- Joins one handle tube of a crimping tool to its jaw and houses the closure adjuster. 10,000 a year, used outdoors.
- Datum: x from the jaw-bolt line, y from the tool's centreline, closed.
- Jaw tail: 8 mm thick, 9.5 mm radius, on an 8.96 mm bolt at (98, 29); 20 mm between bolt head and washer. It pushes inward with 9.0 kN.
- Arm: 8 mm thick, on an 8.04 mm pin, 28 mm long, at (149, 23); 5.9 kN inward. Its top reaches y = 31 between x = 111 and 171 and rocks 2.7 degrees each way.
- Set screws on the arm's top: M10 × 16 at x = 117, 14.9 kN outward; M6 × 8 at x = 166.
- The other handle stops against it at y = 8.5, x = 165 to 173, with 3 kN.
- Tube: 24 mm, bored 20 × 42 mm, mouth at (185, 25), leaning 8.5 degrees outward; 600 N at 248 mm. A 5 × 18 mm spring pin crosses it at 20 mm.

Fork, arm pocket, pin boss, stop and tube joint fall in one piece, so I sand cast it in ductile iron with one core and 2 degrees of draft.

The fork is cut 8.4 mm wide for the jaw. Its seats are 20 mm over, which leaves cheeks of 5.8 mm. The pocket is 10 mm wide and its roof is at y = 33, so the arm can rock.

The M10 screw sets the back's thickness. There are 12 mm of iron above the pocket, and the thread shears at 14,900 / (π × 9 × 12) = 44 MPa. A 25 mm boss, 28 mm wide, supports the pin.

The body thickens from 18 mm at the jaw to about 26 mm at the tube. A turned spigot of 20.04 × 40 mm takes the tube as a press fit, and its root sees 600 × 248 / 790 = 188 MPa. The pin hole is drilled with the tube in place, on the neutral axis, and stops inside the spigot.

The part in FreeCAD (millimetres):

```python
"""Upper head."""

import FreeCAD as App
import Part
from FreeCAD import Vector
from math import asin, atan2, cos, dist, radians, sin, sqrt, tan

TAIL = (98, 29)
ARM_PIN = (149, 23)
TOGGLE_D = 9
SIDE_PLAY = 0.1
THROUGH = 70  # reach of cuts that run out of a piece
EYE_T = 8
ARM_TOP = 31
ADJUST_X = 117
ADJUST_D = 10
LOCK_X = 166
LOCK_D = 6
HEAD_T, HEAD_SLOPE = 18, 2.5  # at the tail bolt, thickening toward the tube
CAST_DRAFT, CAST_EDGE, CAST_ROOT, CAST_STOCK = 2, 2.5, 2, 1.5
STOP_Y = 8.5
UPPER_OUTLINE = [(99, 28, 12), (121, STOP_Y + 40, 40), (182.5, STOP_Y + 6, 6), (179.5, 33, 6), (118, 10, 35), (99, 31, 12)]
SEAT_W, BOSS_W = 20, 28  # over the bolt seats and over the round boss
UPPER_SEAT_D, BOSS_D = 20, 25
FORK_W, FORK_END = EYE_T + 4 * SIDE_PLAY, 109
POCKET_W = 10  # cored
UPPER_POCKET = [(109, -5, 3), (152, -5, 3), (171, 23, 3), (171, 30, 3), (109, 30, 3)]
SHOULDER, SPLAY = (185, 25), 8.5
UPPER_END = App.Placement(
    Vector(*SHOULDER, 0),
    App.Rotation(
        Vector(0, 0, 1),
        Vector(sin(radians(SPLAY)), -cos(radians(SPLAY)), 0),
        Vector(cos(radians(SPLAY)), sin(radians(SPLAY)), 0),
        "ZXY",
    ),
)
SOCKET_D = 20
SPIGOT_D, SPIGOT_L, SPIGOT_ROOT = SOCKET_D + 0.04, 40, 1  # cast on the head and turned; the tube is pressed over it
CROSS_PIN_AT = 20
CROSS_PIN_D = 5
CROSS_PIN_L = 18
CROSS_HOLE_DEPTH, DRILL_POINT = CROSS_PIN_L + 1, 118  # full diameter, from the tube's outside
PIN_BORE = 8
LEAD, PIN_TIP = 1.5, 0.4  # lead-in of the press fits
TUBE_D = 24


def tangents(rows):
    """Both ends of the common tangent from each arc to the next."""
    for (x0, y0, r0), (x1, y1, r1) in zip(rows, rows[1:] + rows[:1]):
        a = atan2(y1 - y0, x1 - x0) + asin((r0 - r1) / dist((x0, y0), (x1, y1)))
        yield [(x + r * sin(a), y - r * cos(a)) for x, y, r in ((x0, y0, r0), (x1, y1, r1))]


def outline(rows, z):
    """The profile of a chain of arcs and their common tangents."""
    lines = list(tangents(rows))
    edges = []
    for line, following, (x, y, r) in zip(lines, lines[1:] + lines[:1], rows[1:] + rows[:1]):
        start, end, leave = (Vector(*point, z) for point in (*line, following[0]))
        circle = Part.Circle(Vector(x, y, z), Vector(0, 0, 1), r)
        edges.append(Part.LineSegment(start, end).toShape())
        edges.append(Part.ArcOfCircle(circle, circle.parameter(end), circle.parameter(leave)).toShape())
    return Part.Wire(edges)


def drafted(rows, height):
    """An outline raised from the middle plane, narrowing by the casting draft."""
    inset = height * tan(radians(CAST_DRAFT))
    top = [(x, y, r - inset) for x, y, r in rows]
    return Part.makeLoft([outline(rows, 0), outline(top, height)], True, True)


def slab(half, edge):
    """A plate that is drafted both ways from its middle plane, with rounded edges."""
    top = max(half.Faces, key=lambda face: face.CenterOfMass.z)
    half = half.makeFillet(edge, top.Edges)
    return half.fuse(half.mirror(Vector(0, 0, 0), Vector(0, 0, 1)))


def boss(at, d, width):
    height = width / 2 + CAST_STOCK
    half = Part.makeCone(d / 2, d / 2 - height * tan(radians(CAST_DRAFT)), height, Vector(*at, 0))
    return slab(half, CAST_EDGE)


def wedge(rows, thickness, edge):
    """A cast slab that thickens from the tail bolt toward the tube."""
    above = Part.makeBox(4 * THROUGH, 4 * THROUGH, THROUGH, Vector(-2 * THROUGH, -2 * THROUGH, 0))
    above.Placement = App.Placement(Vector(TAIL[0], 0, thickness / 2), App.Rotation(Vector(0, 1, 0), -HEAD_SLOPE))
    return slab(drafted(rows, BOSS_W / 2).cut(above), edge)


def upper_blank():
    """A handle head as cast, but still solid and without its spigot."""
    blank = wedge(UPPER_OUTLINE, HEAD_T, CAST_EDGE).fuse(boss(ARM_PIN, BOSS_D, BOSS_W))
    # The root of the round boss, on both sides
    x, y = ARM_PIN
    reach = BOSS_D / 2 + 0.5
    low, high = HEAD_T / 2, BOSS_W / 2 - CAST_STOCK
    front, back = (
        App.BoundBox(x - reach, y - reach, z0, x + reach, y + reach, z1)
        for z0, z1 in ((low, high), (-high, -low))
    )
    root = [e for e in blank.Edges if front.isInside(e.BoundBox) or back.isInside(e.BoundBox)]
    return blank.makeFillet(CAST_ROOT, root).fuse(boss(TAIL, UPPER_SEAT_D, SEAT_W))


def upper_core():
    return slab(drafted(UPPER_POCKET, POCKET_W / 2), CAST_ROOT)


def cross_hole():
    """The one hole for the cross pin, through the tube's rear wall and on into the spigot."""
    radius = CROSS_PIN_D / 2
    start, along = Vector(-TUBE_D / 2, 0, CROSS_PIN_AT), Vector(1, 0, 0)
    bore = Part.makeCylinder(radius, CROSS_HOLE_DEPTH, start, along)
    point = Part.makeCone(radius, 0, radius / tan(radians(DRILL_POINT / 2)), start + along * CROSS_HOLE_DEPTH, along)
    return bore.fuse(point)


def spigot():
    radius = SPIGOT_D / 2
    root_start = Vector(radius + SPIGOT_ROOT, 0, 0)
    root_end = Vector(radius, 0, SPIGOT_ROOT)
    bend = SPIGOT_ROOT * (1 - sqrt(0.5))
    root_middle = Vector(radius + bend, 0, bend)
    base = Part.makePolygon([Vector(0, 0, -LEAD), Vector(radius + LEAD, 0, 0), root_start])
    root = Part.Arc(root_start, root_middle, root_end).toShape()
    side = Part.makePolygon([
        root_end,
        Vector(radius, 0, SPIGOT_L - LEAD),
        Vector(radius - PIN_TIP, 0, SPIGOT_L),
        Vector(0, 0, SPIGOT_L),
        Vector(0, 0, -LEAD),
    ])
    profile = Part.Face(Part.Wire(base.Edges + [root] + side.Edges))
    return profile.revolve(Vector(0, 0, 0), Vector(0, 0, 1), 360).cut(cross_hole())


head = upper_blank().cut(upper_core())

# Fork, bolt seats and bores
for z, height in ((0, FORK_W), (SEAT_W, SEAT_W), (-SEAT_W, SEAT_W)):
    head = head.cut(Part.makeBox(THROUGH, 2 * THROUGH, height, Vector(FORK_END - THROUGH, -THROUGH, z - height / 2)))
head = head.cut(Part.makeCylinder(TOGGLE_D / 2, 2 * THROUGH, Vector(*TAIL, -THROUGH)))

# Shoulder and spigot for the tube
beyond = Part.makeBox(2 * THROUGH, 2 * THROUGH, THROUGH, Vector(-THROUGH, -THROUGH, 0))
beyond.Placement = UPPER_END
head = head.cut(beyond)
tube_spigot = spigot()
tube_spigot.Placement = UPPER_END
head = head.fuse(tube_spigot).removeSplitter()

# Faces and bore of the round boss
head = head.common(Part.makeBox(10 * THROUGH, 10 * THROUGH, BOSS_W, Vector(-5 * THROUGH, -5 * THROUGH, -BOSS_W / 2)))
head = head.cut(Part.makeCylinder(PIN_BORE / 2, 2 * THROUGH, Vector(*ARM_PIN, -THROUGH)))

# Tapped holes for the set screws
for x, d in ((ADJUST_X, ADJUST_D), (LOCK_X, LOCK_D)):
    head = head.cut(Part.makeCylinder(d / 2, THROUGH, Vector(x, ARM_TOP, 0), Vector(0, 1, 0)))

result = head
Part.show(result)
```
